In a power chuck, this part backs a sliding wedge bar against 37 kN, and moves aside by hand so that the bar can drop 3.5 mm. 1,500 a year.
- Heights are from the flange face it slides on; lengths are from the pocket's middle.
- The bar has three feet, 15 mm long, starting at -38, 6.5 and 60 with the jaws open. Their soles are at 15.0 mm, and the bar's underside between them is at 19.
- Clamping slides the bar 19.6 mm towards minus. It must be backed throughout.
- The pocket is 34 mm wide and runs from -80 to 80, with corners of 11 mm radius, and has a rebate 39 wide and 5.08 high at the flange.
- A 7.5 mm crank pin moves this part 11.3 mm towards minus. The pin starts at 1.9 along and 44 high, and ends 47.6 high. It reaches 6.5 mm inside the pocket's outer wall.
- The bar's outer side has a recess there, 7.5 mm deep, from -25 to 34 and up to 56 high.
- Greased, with traces of coolant.

One long land would have to move the bar's whole length to let it drop. Three short lands only have to step off three feet, and 11.3 mm does that.

Each land is 20 mm long with 18 mm flat. With the jaws open the flats lie 3.5 mm under the feet. The middle land loses 7 mm of width to the fork, so about 327 mm² carry the load: 37,000 / 327 = 113 MPa on average. As the jaws close, the overlap grows and still measures 9.9 mm per foot at the end. A 15 degree ramp, 2 mm long, leads each land back under its foot.

The top is at 14.98 mm, so the rail slides in free of load. Ledges 2.5 mm wide and 5 high keep it down on the flange.

The fork rises 51 mm on the outer side, with a 7.7 mm slot for the pin and a chamfered mouth.

It is milled from 16MnCr5, case-hardened, and ground on its open, flat faces.

The part in CadQuery (millimetres):

```python
"""Pressure rail."""

from math import radians, sin, tan
import cadquery as cq

PLAY = 0.04
BODY_H = 115
BAR_W = 34
BAR_H = 69
MESH_AT = 31
FEET = (-38, 6.5, 60)
FOOT_H = 4
LAND_W = 20
OVERLAP = 3.5
LEAD_IN = 2
LEAD_ANGLE = 15
LANDS = [y + OVERLAP + LEAD_IN for y in FEET]
RAIL_ENDS, RAIL_W, LEDGE_W, LEDGE_H = (-56, 70), BAR_W - 0.4, 2.5, 5
RAIL_H = BODY_H - MESH_AT - BAR_H - PLAY / 2
FORK_H, FORK_SLOT, FORK_DEEP, FORK_MOUTH = 51, 7.7, 7.5, 1.5
CRANK = 14
CRANK_L = 7
PAST_CENTRE = 8
CRANK_OFF = CRANK * sin(radians(PAST_CENTRE))
UP = (True, True, False)

base = cq.Workplane("XY", origin=(0, sum(RAIL_ENDS) / 2, 0))
rail = base.box(RAIL_W, RAIL_ENDS[1] - RAIL_ENDS[0], RAIL_H - FOOT_H, centered=UP).union(
    base.box(RAIL_W + 2 * LEDGE_W, RAIL_ENDS[1] - RAIL_ENDS[0], LEDGE_H, centered=UP)
)

for y in LANDS:
    land = (
        cq.Workplane("YZ", origin=(0, y, RAIL_H))
        .polyline([
            (0, -LEAD_IN * tan(radians(LEAD_ANGLE))),
            (-LEAD_IN, 0),
            (-LAND_W, 0),
            (-LAND_W, -FOOT_H),
            (0, -FOOT_H),
        ])
        .close()
        .extrude(RAIL_W / 2, both=True)
    )
    rail = rail.union(land)

# fork for the crank pin, on the middle land
slot_r = FORK_SLOT / 2
fork = (
    cq.Workplane("YZ", origin=(RAIL_W / 2, 0, 0))
    .moveTo(LANDS[1] - LAND_W, 0)
    .lineTo(LANDS[1], 0)
    .lineTo(LANDS[1], FORK_H)
    .lineTo(CRANK_OFF + slot_r + FORK_MOUTH, FORK_H)
    .lineTo(CRANK_OFF + slot_r, FORK_H - FORK_MOUTH)
    .lineTo(CRANK_OFF + slot_r, FORK_H - FORK_DEEP)
    .threePointArc(
        (CRANK_OFF, FORK_H - FORK_DEEP - slot_r),
        (CRANK_OFF - slot_r, FORK_H - FORK_DEEP),
    )
    .lineTo(CRANK_OFF - slot_r, FORK_H - FORK_MOUTH)
    .lineTo(CRANK_OFF - slot_r - FORK_MOUTH, FORK_H)
    .lineTo(LANDS[1] - LAND_W, FORK_H)
    .close()
    .extrude(-CRANK_L)
)

result = rail.union(fork)
```
